Five lines of a gas panel each need a tee that passes the gas straight up and feeds a pressure gauge standing out from the wall, 1,000 tees a year. All three ends are twin-ferrule ends: the run takes 12.7 mm tube 12.7 mm deep, under a 3/4-20 thread 10 mm long and a nut 22.2 mm across flats that reaches 8.9 mm back from the end face when tight; the branch, square to the run, takes a 6.35 mm stub 7.8 mm deep, under a 7/16-20 thread 7.5 mm long and a 14.3 mm nut that reaches back 6.9 mm. A spanner must hold the tee while the nuts are pulled up, the gas is dry, from vacuum to 7 bar, or 10 bar if the regulator below leaks through, and a 60 N knock may land on the gauge's front, 117 mm from the run's axis.

The tee is drop forged in 316L, as 1,000 a year can carry a pair of dies, and milling three arms from a block would waste most of it. The dies part in the plane of the three arms. Only the ends are then turned, and the passages drilled.

The run's end faces lie 26 mm from the centre. Each end needs 12 mm for thread and relief, and the 14 mm left clears the branch's 21 mm boss. The branch ends at 28 mm. Its tight nut starts 21.1 mm from the run's axis, while the run nuts' corners reach 12.7 mm, so a spanner gets past them.

Two flat pads, 23 mm apart, take the holding spanner, since the round arms offer it no grip. Their edges have 5 degrees of draft.

The knock is worst at the branch's thread relief, 9.1 mm outside and 6.45 mm inside: 60 x 97 / 55.6 mm³ = 105 MPa, which annealed 316L bears.

CAD program (FreeCAD, mm):

```python
"""Compression tee. 1/2 run with a 1/4 branch to the gauge.
The origin is where their axes cross; Y points up along the run, and Z out from the wall along the branch."""

import math
import FreeCAD as App
import Part
from FreeCAD import Vector

HALF_GRIP = dict(tube=12.7, thread=19.05, threaded=10, neck=12, depth=12.7, bore=10.4, cone=4.2)
QUARTER_GRIP = dict(tube=6.35, thread=11.11, threaded=7.5, neck=9.5, depth=7.8, bore=4.8, cone=2.8)
FERRULE_TAPER = math.tan(math.radians(20))
TEE = dict(run=26, branch=28, barrel=22, boss=21, pads=23, pad_l=17, pad_z=(-7, 13))
PLAY = 0.1
STOCK, FORGE_DRAFT = 1, 5  # on faces of a forging or casting that are machined; degrees

X, Y, Z = Vector(1, 0, 0), Vector(0, 1, 0), Vector(0, 0, 1)
XY = App.Placement()
XZ = App.Placement(Vector(), App.Rotation(X, 90))


def outline(plane, *points):
    """A closed outline. (u, v, r) rounds that corner."""
    corners = []
    for i, (u, v, *radius) in enumerate(points):
        corner = Vector(u, v, 0)
        if radius:
            r = radius[0]
            back = (Vector(*points[i - 1][:2], 0) - corner).normalize()
            ahead = (Vector(*points[(i + 1) % len(points)][:2], 0) - corner).normalize()
            half = back.getAngle(ahead) / 2
            trim = r / math.tan(half)
            middle = (back + ahead).normalize() * (r / math.sin(half) - r)
            corners.append([corner + back * trim, corner + middle, corner + ahead * trim])
        else:
            corners.append([corner])
    corners = [[plane.multVec(p) for p in corner] for corner in corners]

    edges = []
    for a, b in zip(corners, corners[1:] + corners[:1]):
        if len(a) == 3:
            edges.append(Part.Arc(*a).toShape())
        edges.append(Part.LineSegment(a[-1], b[0]).toShape())
    return Part.Wire(edges)


def section(*points):
    """The half section of a piece that is turned about Z, as (radius, z)."""
    return outline(XZ, *points)


def revolve(profile, axis):
    return Part.Face(profile).revolve(Vector(), axis, 360)


def steps(*rows):
    """Section points of diameters in a row, each given as (diameter, from, to)."""
    return [(d / 2, z) for d, *ends in rows for z in ends]


def grip_outside(g, end):
    """Section points of a compression end, from its thread relief to its end face."""
    root, crest = g["thread"] / 2 - 1, g["thread"] / 2
    return [(root, end - g["neck"]), (root, end - g["threaded"]), (crest, end - g["threaded"] + 1),
            (crest, end - 0.8), (crest - 0.8, end)]


def grip_inside(g, end):
    """Section points from the end face down the ferrule's cone to the shoulder that the tube bottoms on."""
    socket = (g["tube"] + PLAY) / 2
    return [(socket + g["cone"] * FERRULE_TAPER, end), (socket, end - g["cone"]), (socket, end - g["depth"])]


def tee_forging():
    """Round arms with pointed ends for the draft, and a pad for the spanner on each side."""
    t, slope, (low, high) = TEE, math.tan(math.radians(2 * FORGE_DRAFT)), TEE["pad_z"]
    run, shoulder = t["run"] + STOCK, t["branch"] - QUARTER_GRIP["neck"] + STOCK
    stub = QUARTER_GRIP["thread"] + 2 * STOCK
    barrel = revolve(outline(XY, (0, -run - slope * t["barrel"] / 2), *steps((t["barrel"], -run, run)),
                             (0, run + slope * t["barrel"] / 2)), Y)
    boss = revolve(section((0, 0), (t["boss"] / 2, 0), (t["boss"] / 2, shoulder + 1, 2), (stub / 2, shoulder + 3, 3),
                           (stub / 2, t["branch"] + STOCK), (0, t["branch"] + STOCK + slope * stub / 2)), Z)
    pads = []
    draft = t["pads"] / 4 * math.tan(math.radians(FORGE_DRAFT))
    for side in (-1, 1):
        profiles = []
        for x, inset in ((t["pads"] / 4, 0), (t["pads"] / 2, draft)):
            plane = App.Placement(Vector(side * x, 0, 0), App.Rotation(Vector(1, 1, 1), 120))
            y, bottom, top, r = t["pad_l"] / 2 - inset, low + inset, high - inset, 4 - inset
            profiles.append(outline(plane, (-y, bottom, r), (y, bottom, r), (y, top, r), (-y, top, r)))
        pads.append(Part.makeLoft(profiles, True, True))
    return barrel.multiFuse([boss, *pads]).removeSplitter()


g, b, far = HALF_GRIP, QUARTER_GRIP, 2 * TEE["run"]
run = [(far, TEE["run"] - g["neck"]), *grip_outside(g, TEE["run"]), *grip_inside(g, TEE["run"]),
       *steps((g["bore"], TEE["run"] - g["depth"], -1)), (0, -1), (0, far), (far, far)]
part = tee_forging()
for side in (-1, 1):
    part = part.cut(revolve(outline(XY, *[(r, side * y) for r, y in run]), Y))
part = part.cut(revolve(section((far, TEE["branch"] - b["neck"]), *grip_outside(b, TEE["branch"]),
                                *grip_inside(b, TEE["branch"]), *steps((b["bore"], TEE["branch"] - b["depth"], 0)),
                                (0, 0), (0, far), (far, far)), Z))

result = part.removeSplitter()
Part.show(result)
```
